A drone's camera housing is split near one end, and the joint must keep rain out to IP43.

- Case and lid meet with flat rims, 2 mm wide. Their outline is 66 x 46 mm with 4 mm corners.
- Screws from the sides set the lid's place, so the gap between the rims is 1.0 mm and can't be tightened further.
- Both rims are sintered nylon, painted and slightly rough.
- A lip of the lid passes inside the joint, 0.3 mm clear of the rims' inner edge.
- The seal must not push the lid out of line, since the lid also carries a bearing.
- The lid comes off for camera repairs.

Need: 150 a year.

The gap is fixed and the faces are rough, so the seal must be soft and thicker than the gap. Closed-cell foam fits: it fills the roughness, takes up no water, and pushes back lightly. Solid rubber would load the side screws and could tilt the lid's bearing.

The sheet is 1.5 mm thick, and the 1.0 mm gap squeezes it by a third. That keeps it in contact where the sintered rims are a few tenths out.

In plan it is a plain band with the rims' own outline, 66 x 46 mm outside and 62 x 42 mm inside. It covers the full 2 mm of rim and stays clear of the lip, which stops it from creeping inward. It is cut from sheet, which needs no costly tool.

The model, in FreeCAD:

```python
"""Camera gasket."""

import FreeCAD as App
import Part
from FreeCAD import Vector

CAMERA = (66, 92, 46)
CAMERA_WALL = 2
SEAM_FREE = 1.5


def rounded(w, h, r, depth):
    box = Part.makeBox(w, h, depth, Vector(-w / 2, -h / 2, 0))
    corners = [e for e in box.Edges if e.BoundBox.ZLength > depth / 2]
    return box.makeFillet(r, corners)


def camera_section(inset, depth):
    return rounded(CAMERA[0] - 2 * inset, CAMERA[2] - 2 * inset, 4 - inset * 0.7, depth)


def camera_band(outer, inner, depth):
    """The wall of the camera between two insets."""
    return camera_section(outer, depth).cut(camera_section(inner, depth))


result = camera_band(0, CAMERA_WALL, SEAM_FREE)
Part.show(result)
```
